- Function: leads four loose wires through a robot joint, shields them from the spinning motor shaft, and carries the joint's encoder ring.
- Heights count from the stop in the output hub, where the tube begins.
- 0 to 13 mm: held in the hub's bore, 16.96 mm.
- 14.5 to 110.6 mm: inside the motor shaft, bore 18 mm, up to 3,030 rpm.
- 115 to 118.6 mm: encoder ring, bore 17.05 mm, fixed by a set screw.
- 119.9 to 123.9 mm: ball bearing, bore 17 mm. The tube ends level with it.
- The tube turns with the output, ±360° at 180°/s. It carries no drive torque.
- The wires need at least 13 mm clear; a plastic bush, bought to suit the bore, guards them at the hub.
- Yearly need: 18,000.

One outside diameter can serve hub, encoder ring and bearing: 17 mm all along. That makes the part a plain tube, 123.9 mm long, with no turned steps. It is sawn from drawn stock and ground centreless, which gives all three seats at once.

In the hub it has 0.04 mm of interference on the diameter over 13 mm, enough for a tube that only drags a small bearing and an encoder ring.

The motor shaft leaves 0.5 mm all round. A tube pressed in slightly askew could use that up over this length, so its far end is trued to 0.03 mm after pressing, and the bearing then holds it there.

A 1 mm wall leaves a 15 mm bore; the bush can take 1 mm a side and still leave the 13 mm that the wires need. Stainless 304 needs no coating, which would change the ground size.

The part in OpenSCAD (millimetres):

```openscad
// Large cable tube. The hub's stop, from which the brief counts heights, lies at z = -70; +z runs toward the ball bearing.

$fn = 96;
eps = 0.01;

deck = 28;
spline_z = -52.5;
out_web = 12;
tube_r = 8.5;
tube_bore = 7.5;
tube_hub = 6.5;

ENCODER_Z = 9;
ENCODER = 3.6;
AIR_GAP = 0.5;
BOARD = 1.6;
READER = 0.9;
BOARD_Z = ENCODER_Z + ENCODER + AIR_GAP + READER;
BOARD_TOP = BOARD_Z + BOARD;
LOWER_STANDOFF = 8;
COVER = 1.5;
COVER_Z = BOARD_TOP + LOWER_STANDOFF;
COVER_TOP = COVER_Z + COVER;
BEARING_FLANGE = 0.8;
TUBE_TOP = COVER_TOP + BEARING_FLANGE;

hub_end = spline_z - out_web - tube_hub;

module ring(inner, outer, low, high) {
    translate([0, 0, low])
        difference() {
            cylinder(r = outer, h = high - low);
            translate([0, 0, -eps])
                cylinder(r = inner, h = high - low + 2 * eps);
        }
}

ring(tube_bore, tube_r, hub_end + 1, deck + TUBE_TOP);
```
